- Stops the locking lever of a drone's folding arm from opening by vibration or a snag. Worked by thumb, with gloves.
- Datum: the catch's screw axis, on top of a post 12 mm wide; x outward along the arm.
- Pivot: shoulder 4 mm across and 6 long, with a 0.5 mm spring washer under its head.
- The lever lies over it, 24 mm wide, with a free space 10 mm high above the post. Its tip has a lip from x 12 to 21, where the tip closes upward; the lip's top is 0.2 mm below the post's face. The lip rises when the lever opens.
- A wall on the post at x −6.1, 5 mm high, can serve as a stop.
- Hold 150 N of upward pull at the lip.
- Outdoors. 240 a year.

A quarter turn is enough. Shut, the nose reaches to x 17.5 and covers 5.5 mm of the lip. Turned by 90°, the catch reaches only 6 mm that way, and the lip passes.

The post's wall stops it at both ends. One rear corner is left square and blocks any turn past shut. The other is rounded to 6 mm, so that it can swing, and the straight flank then meets the wall when open.

A thumb tab runs out to nearly 28 mm from the axis sideways, well past the lever's 12 mm half width. At 5.4 mm thick the catch leaves 0.6 mm of the shoulder for the spring washer, whose friction holds it. The pull bends the nose at the screw's head with about 29 MPa. It is one milled outline in 7075 with a reamed 4.1 mm bore.

The part in build123d (millimetres):

```python
"""Safety catch."""

from collections import namedtuple
from math import acos, sin, tan
from build123d import *

Z = Vector(0, 0, 1)
UP = (Align.CENTER, Align.CENTER, Align.MIN)
Hole = namedtuple("Hole", "at way d depth kind through mouth pitch", defaults=("drill", True, 0, 0))
LUG_HALF = 6
CORNER = 4.5
CATCH_THICK = 5.4
CATCH_NOSE = 17.5
CATCH_TAB = [(CATCH_NOSE, 14, CORNER), (28, 22, 3), (23, 29, 3), (10.5, 19, 5), (10.5, LUG_HALF, 4.2)]  # for the thumb: it stands out beside the lever, shut or open
CATCH_BORE = Hole((0, 0, CATCH_THICK), -Z, 4.1, CATCH_THICK, "ream")


def outline(corners):
    """A face through corners (x, y), or (x, y, radius) where they are rounded."""
    points, edges, spans = [Vector(c[0], c[1]) for c in corners], [], []
    for k, corner in enumerate(corners):
        here, radius = points[k], corner[2] if len(corner) > 2 else 0
        back, on = (points[k - 1] - here).normalized(), (points[(k + 1) % len(points)] - here).normalized()
        half = acos(max(-1, min(1, back.dot(on)))) / 2
        reach = radius / tan(half)
        spans.append((here + back * reach, here + (back + on).normalized() * (radius / sin(half) - radius) if radius else None, here + on * reach))
    for k, (start, middle, end) in enumerate(spans):
        if middle is not None:
            edges.append(Edge.make_three_point_arc(start, middle, end))
        if (end - spans[(k + 1) % len(spans)][0]).length > 1e-6:
            edges.append(Edge.make_line(end, spans[(k + 1) % len(spans)][0]))
    face = Face(Wire(edges))
    return face if face.normal_at().Z > 0 else -face


def cut_holes(*holes):
    """Holes in the piece being built. Threads are plain at the major diameter; a blind one is drilled two pitches deeper."""
    for hole in holes:
        with Locations(Plane(hole.at, z_dir=hole.way)):
            Cylinder(hole.d / 2, hole.depth, align=UP, mode=Mode.SUBTRACT)
            if hole.kind == "tap" and not hole.through:
                Cylinder(tap_drill(hole) / 2, hole.depth + 2 * hole.pitch, align=UP, mode=Mode.SUBTRACT)
            if hole.mouth:
                Cone(hole.mouth / 2, hole.d / 2, (hole.mouth - hole.d) / 2, align=UP, mode=Mode.SUBTRACT)


def tap_drill(hole):
    return round(hole.d - hole.pitch, 1)


with BuildPart() as catch:
    with BuildSketch():
        add(outline([(-LUG_HALF, -LUG_HALF), (CATCH_NOSE, -LUG_HALF, 5), *CATCH_TAB, (-LUG_HALF, LUG_HALF, LUG_HALF)]))
    extrude(amount=CATCH_THICK)
    cut_holes(CATCH_BORE)

result = catch.part
```
